In a star-connected motor, the far ends of all phases meet at one point. This piece is that point, for six wire ends under the coils.

- The ends are straight, 0.9 mm thick, and lie square to the radius, 30.1 mm from the motor's axis and 7.4 mm above its mounting face.
- Their middles stand at 135, 155, 175, 185, 205 and 225° from the lead direction, in the phase order U, V, W, U, V, W.
- Each end brings up to 19 A for short times and 7.5 A continuously. The three phase currents always add up to zero.
- Inside stands a metal wall of 28 mm radius, which must not be touched. Below is a metal floor at 6.3 mm; coils begin at 10.5 mm.
- All ends are soldered, then cast in resin.
- 1,500 a year are needed.

Because the phases alternate along the row, the currents of the first three ends cancel, and so do those of the last three. No stretch of the link carries more than one end's 19 A, so the link can be the same 0.9 mm enamelled copper wire as the ends it joins.

It is bent to a single arc of 29.2 mm radius: the ends' 30.1 mm less one wire thickness, so that each end touches it along its side and can be lapped and soldered there. The arc covers 100°, from 130 to 230°, and passes the outermost joints' middles by 5°, or 2.5 mm, at both ends. That takes 51 mm of wire.

The gap to the inner wall is 29.2 − 0.45 − 28 = 0.75 mm, and to the floor 0.65 mm, which leaves room for resin between. The enamel is stripped only at the six joints.

The part in CadQuery (millimetres):

```python
"""Star link. The origin is on the motor's axis, 7.4 mm above the mounting face; the arc starts on +x, which stands at 130° from the lead direction."""

import math
import cadquery as cq

TOOTH_W = 2.4
ROOT_R = 29.4
COAT_T = 0.2
WIRE_D = 0.9
TURN_PITCH = 1
FIRST_TURN_R = ROOT_R + COAT_T + TURN_PITCH / 2
COIL_SIDE = TOOTH_W / 2 + COAT_T + WIRE_D / 2
STAR_SWEEP = 100
LAP_SWEEP = 7
STAR_R = math.hypot(FIRST_TURN_R, COIL_SIDE) * math.cos(math.radians(LAP_SWEEP / 2)) - WIRE_D
d = WIRE_D

link = (
    cq.Workplane("XZ")
    .moveTo(STAR_R, 0)
    .circle(d / 2)
    .revolve(STAR_SWEEP, (0, 0, 0), (0, 1, 0))
)

result = link
```
